We want the exhaust outlet on top of our bench vacuum pump marked, so that it stands out from the grey case. The same hole is used for filling oil.

The mark goes on a flat, 42 mm long and 30 mm wide, with higher metal at both ends and along the inner edge. The inner corners have a 4 mm radius. Measured from the front end and the inner edge, the outlet's axis is at 16 mm and 13 mm. A rubber seal 18 mm across, 13.2 mm inside and 1.5 mm thick lies on the flat there, and 1.2 mm above the flat a 19 mm collar presses on it. The seal must keep its bare metal seat.

The outlet is unscrewed at least yearly, and oil gets spilled and wiped off. The case gets hot, with oil at up to 90 °C inside. 2,000 a year are needed.

The mark carries no load, but it must survive hot metal, spilled oil and wiping. I use self-adhesive polyester film in blue, which contrasts with the grey case and stands both. A steel-rule die cuts outline and hole in one stroke.

At 38 × 29 mm the tag fills the flat, with 2 mm free at each end and 0.5 mm at each side. Its 2 mm corners stay clear of the flat's 4 mm ones.

The hole is 21 mm across. One of 19 mm would clear the 18 mm seal only until the collar presses on it. Pressed from 1.5 to 1.2 mm, the rubber can spread to √(13.2² + (18² − 13.2²) × 1.5 / 1.2) = 19.0 mm. It would then fill the smaller hole, and a tag stuck on slightly off centre would get under it. The 21 mm hole leaves 1 mm all round for placing the tag, and a strip of film 2 mm wide at the inner edge.

The hole's place is right. It sits 5 mm forward and 2 mm inward of the tag's centre, to match the outlet's axis. The film is 0.5 mm thick and the collar stands 1.2 mm up, which leaves 0.7 mm between them. With the 21 mm hole the seal stays off the film too, so unscrewing the outlet doesn't rub or lift the tag.

The model, in FreeCAD:

```python
"""Outlet tag.

The origin is the centre of its underside, with -X to the pump's front and +Y outward.
OUTLET, PAD_X and PAD_Y are in the pump's frame, where the flat's front end is at x = -131 and its inner edge at y = 27.
"""

import FreeCAD as App
import Part
from FreeCAD import Vector

OUTLET = (-115, 40)
PAD_X = (-131, -89)
PAD_Y = 27
TAG, TAG_HOLE = (38, 29, 0.5), 21  # the pressed seal spreads to 19


def blank(w, h, t, radius=2):
    box = Part.makeBox(w, h, t, Vector(-w / 2, -h / 2, 0))
    corners = [e for e in box.Edges if e.BoundBox.ZLength > t / 2]
    return box.makeFillet(radius, corners)


TAG_AT = sum(PAD_X) / 2, PAD_Y + TAG[1] / 2 + 0.5

tag = blank(*TAG)
hole = Part.makeCylinder(TAG_HOLE / 2, TAG[2] + 2, Vector(OUTLET[0] - TAG_AT[0], OUTLET[1] - TAG_AT[1], -1))

result = tag.cut(hole)
Part.show(result)
```
